A toy robot needs a bright silver plate on its chest, framing three sensor eyes and a push button. Take the middle eye as datum. The eyes are at X -10, 0 and 10 mm, 7.2, 8.2 and 7.2 mm across, joined by a 1.6 mm bar. The button is centred 9.7 mm above, 6.4 mm high and 6.6 to 7.6 mm wide. The plate lies on a domed ABS shell with a 1.5 mm wall, which falls about 5 mm from the middle to 28 mm out. The shell has two 2.15 mm holes at X ±16, 6 mm up. A raised neck field begins 20.1 mm up at X ±9.5 and climbs to 23.8 mm at ±16.9. Children's fingers press and pick at the plate. We need 100,000 a year.

The plate must follow a domed shell and leave eyes and button free, so I mould it in ABS, which cements to the shell and takes silver paint. It is 1.2 mm thick and curved like the shell, with 0.1 mm left underneath for cement. Two 2 mm pegs go through the shell's holes and reach 1.5 mm past its wall. They place the plate while the cement sets. The pegs and the plate's underside stay unpainted so that it bonds.

The eye openings are 0.2 mm larger than the eyes, and a 1.8 mm slot takes their bar. The button's window has a little more room because the button moves. The top edge dips in the middle to stay clear of the neck field. A centre field raised by 0.4 mm breaks up the silver surface. Cement under the plate and round the pegs holds it against picking fingers.

The part in CadQuery (millimetres):

```python
"""Chest plate. The middle eye, the brief's datum, is at X = 0, Y = 188. Y points up, and Z forward from the shell's parting."""

import math
import cadquery as cq


def both(*half):
    """An outline that is symmetric about X = 0, from its right half."""
    return (*half, *((-p[0], *p[1:]) for p in reversed(half) if p[0]))


def tan(angle):
    return math.tan(math.radians(angle))


SKIN_DRAFT = 2
END_DRAFT = 1.2
RIB_DRAFT = 0.75
DEEP = 32  # further from the parting than any wall
TRIM_GAP = 0.1
TRIM = 1.2
PEG_D = 2
SPAN_STEPS = 8  # points on each span of a section's curve
FULL = ((0, 0.64), (0.17, 1), (0.83, 1), (1, 0.64))  # corners of the section, as shares of width and height
# The sculpted torso, parted at Z = 0: (place, from, to, height above)
TORSO = ((157, -25, 25, 19.5), (163, -28.5, 28.5, 22.5), (173, -33, 33, 26), (182, -34.5, 34.5, 27.5), (188, -33.9, 33.9, 27.7), (200, -30.8, 30.8, 26), (208, -28.6, 28.6, 22.6), (214.6, -26.8, 26.8, 16))
TORSO_ENDS = ((1.5, 1.2, 1.2, 1.2), (2.2, 2.2, 2.2, 2.2))  # (depth, in from, in to, down) rounds that end
CHEST = both((12.8, 177.8, 1), (27.6, 190, 1.5), (23, 203.5, 8), (20.8, 211.6, 0.6), (18, 211.6, 0.6), (9.5, 207.4, 2))
CHEST_RIB = both((6.3, 178.6), (5.2, 192, 4), (9, 206.6))
CHEST_PEGS = both((16, 194))
SENSOR_Y, SENSORS = 188, ((-10, 7.2), (0, 8.2), (10, 7.2))  # X and outside of each eye
BEZEL_Z = 23.4
BEZEL_BAR = 1.6
MODE_Y = 197.7
MODE_KEY = both((3.3, -3.2, 0.6), (3.8, 3.2, 0.6))
BUTTON_Z = 20.6
BUTTON_PLAY = 0.2


def eased(rows, column, place):
    """The value of a column at a place, on a smooth curve through the rows that never overshoots them."""
    xs, ys = [r[0] for r in rows], [r[column] for r in rows]
    rates = [(d - c) / (b - a) for a, b, c, d in zip(xs, xs[1:], ys, ys[1:])]
    slopes = [rates[0], *(2 * p * q / (p + q) if p * q > 0 else 0 for p, q in zip(rates, rates[1:])), rates[-1]]
    if not xs[0] < place < xs[-1]:
        k = 0 if place <= xs[0] else -1
        return ys[k] + slopes[k] * (place - xs[k])
    k = sum(x <= place for x in xs) - 1
    h = xs[k + 1] - xs[k]
    t = (place - xs[k]) / h
    return (1 + 2 * t) * (1 - t) ** 2 * ys[k] + t * (1 - t) ** 2 * h * slopes[k] + t * t * (3 - 2 * t) * ys[k + 1] + t * t * (t - 1) * h * slopes[k + 1]


def stations(inset):
    """(place, from, to, height) of the sections of the torso, set in by inset: close together where it bends."""
    first, last, tip = TORSO[0][0] + inset, TORSO[-1][0] - inset, math.radians(20)
    ends = [[max(v - inset, 0.45 * v) if v > 0.5 else v for v in end] for end in TORSO_ENDS]
    fine = []
    for k in range(601):
        place = first + (last - first) * (1 - math.cos(math.pi * k / 600)) / 2
        row = [place]
        for column, way in ((1, 1), (2, -1), (3, -1)):
            slope = (eased(TORSO, column, place + 1.5) - eased(TORSO, column, place - 1.5)) / 3
            cut = inset * math.hypot(1, slope)
            for end, run in zip(ends, (place - first, last - place)):
                if run < end[0]:
                    cut += end[column] * (1 - math.sqrt(1 - (math.cos(tip) * (1 - run / end[0])) ** 2)) / (1 - math.sin(tip))
            row.append(eased(TORSO, column, place) + way * cut)
        fine.append(row)
    steps = [math.hypot(b[0] - a[0], max(abs(v - u) for u, v in zip(a[1:], b[1:]))) for a, b in zip(fine, fine[1:])]
    ways = [[math.atan2(v - u, b[0] - a[0]) for u, v in zip(a[1:], b[1:])] for a, b in zip(fine, fine[1:])]
    bends = [0, *(max(abs(v - u) for u, v in zip(a, b)) for a, b in zip(ways, ways[1:]))]
    run = [0]
    for step, bend in zip(steps, bends):
        run.append(run[-1] + step + 11 * bend)
    count = min(max(round(run[-1] / 3.5), 12), 36)
    return [fine[min(sum(r <= run[-1] * k / count - 1e-9 for r in run), 600)] for k in range(count + 1)]


def section(poles):
    """A closed wire: a smooth curve that is drawn toward the poles, and a straight line back."""
    joints = [poles[0], *((p + q) * 0.5 for p, q in zip(poles[1:-1], poles[2:-1])), poles[-1]]
    points = []
    for a, b, c in zip(joints, poles[1:-1], joints[1:]):
        for i in range(SPAN_STEPS):
            t = i / SPAN_STEPS
            points.append(a * (1 - t) ** 2 + b * (2 * t * (1 - t)) + c * t**2)
    points.append(poles[-1])
    curve = cq.Edge.makeSpline(points, parameters=[i / SPAN_STEPS for i in range(len(points))])
    return cq.Wire.assembleEdges([curve, cq.Edge.makeLine(points[-1], points[0])])


def body(inset=0):
    """The front half of the torso, drafted all round. It runs on a little past the parting."""
    rows, past, sections = stations(inset), 1.5 + inset / 4, []
    for place, a, b, high in rows:
        shares = ((0, -past / high), *FULL, (1, -past / high))
        lean = tan(END_DRAFT) * (1 - 2 * (place - rows[0][0]) / (rows[-1][0] - rows[0][0])) ** 3
        sections.append(section([
            cq.Vector(a + u * (b - a) + (1 - 2 * u) * w * high * tan(SKIN_DRAFT), place + lean * w * high, w * high)
            for u, w in shares
        ]))
    return cq.Workplane(obj=cq.Solid.makeLoft(sections))


def height(skin, at):
    """How far from the parting the skin stands over a point."""
    line = cq.Edge.makeLine(cq.Vector(*at, 0), cq.Vector(*at, DEEP))
    return max(v.Z for v in line.intersect(skin.val()).Vertices())


def outline(points, z=0, grow=0):
    """A closed wire through corners (x, y) or (x, y, radius), grown all round by grow."""
    turn = math.copysign(1, sum(p[0] * q[1] - q[0] * p[1] for p, q in zip(points, (*points[1:], points[0]))))
    marks = []
    for before, here, after in zip((points[-1], *points), points, (*points[1:], points[0])):
        corner = cq.Vector(here[0], here[1], z)
        u = (corner - cq.Vector(before[0], before[1], z)).normalized()
        v = (cq.Vector(after[0], after[1], z) - corner).normalized()
        bend = math.atan2(u.cross(v).z, u.dot(v))
        out = cq.Vector(u.y + v.y, -u.x - v.x, 0).normalized() * turn
        corner = corner + out * (grow / math.cos(bend / 2))
        r, convex = here[2] if len(here) > 2 else 0, math.copysign(1, bend * turn)
        if r:
            r = max(r + grow * convex, 0.15)
            leg = r * abs(math.tan(bend / 2))
            marks.append((corner - u * leg, corner - out * (convex * r * (1 / math.cos(bend / 2) - 1)), corner + v * leg))
        else:
            marks.append((corner,))
    edges = []
    for mark, following in zip(marks, marks[1:] + marks[:1]):
        if len(mark) > 1:
            edges.append(cq.Edge.makeThreePointArc(*mark))
        edges.append(cq.Edge.makeLine(mark[-1], following[0]))
    return cq.Wire.assembleEdges(edges)


def prism(points, z0, z1, taper=0, grow=0):
    """An outline at z0, drawn out to z1; it grows that way by taper degrees."""
    if taper:
        wires = [outline(points, z0, grow), outline(points, z1, grow + abs(z1 - z0) * tan(taper))]
        return cq.Workplane(obj=cq.Solid.makeLoft(wires, True))
    return cq.Workplane(obj=cq.Solid.extrudeLinear(outline(points, z0, grow), [], cq.Vector(0, 0, z1 - z0)))


def post(at, z0, z1, d):
    """A round post, d across."""
    return cq.Workplane("XY", origin=(*at, z0)).circle(d / 2).extrude(z1 - z0)


def moved(points, by):
    return tuple((p[0] + by[0], p[1] + by[1], *p[2:]) for p in points)


def relief(points, high):
    """A raised field of the skin."""
    top = max(row[3] for row in TORSO) + high + 1
    return body(-high).intersect(prism(points, top, -0.5, RIB_DRAFT, -0.1))


def trim(points, pegs, start=1):
    """A plate that lies on the skin, with pegs that pass through its wall."""
    plate = body(-TRIM_GAP - TRIM).intersect(prism(points, start, DEEP))
    skin, under = body(), body(-TRIM_GAP)
    for at in pegs:
        under = under.cut(post(at, height(skin, at) - 3, DEEP, PEG_D))
    return plate.cut(under)


def sensor_window():
    """Way for the three sensor eyes and the bar that joins them."""
    window = cq.Workplane("XY", origin=(0, SENSOR_Y, BEZEL_Z)).rect(
        SENSORS[-1][0] - SENSORS[0][0] + 0.2, BEZEL_BAR + 0.2
    ).extrude(DEEP - BEZEL_Z)
    for x, d in SENSORS:
        window = window.union(post((x, SENSOR_Y), BEZEL_Z, DEEP, d + 0.2))
    return window


def mode_window():
    """Way for the mode button."""
    return prism(moved(MODE_KEY, (0, MODE_Y)), DEEP, BUTTON_Z, 0.6, BUTTON_PLAY - 0.08)


result = (
    trim(CHEST, CHEST_PEGS)
    .union(relief(CHEST_RIB, TRIM_GAP + TRIM + 0.4).cut(body(-TRIM / 2)), clean=False)
    .cut(sensor_window(), clean=False)
    .cut(mode_window(), clean=False)
)
```
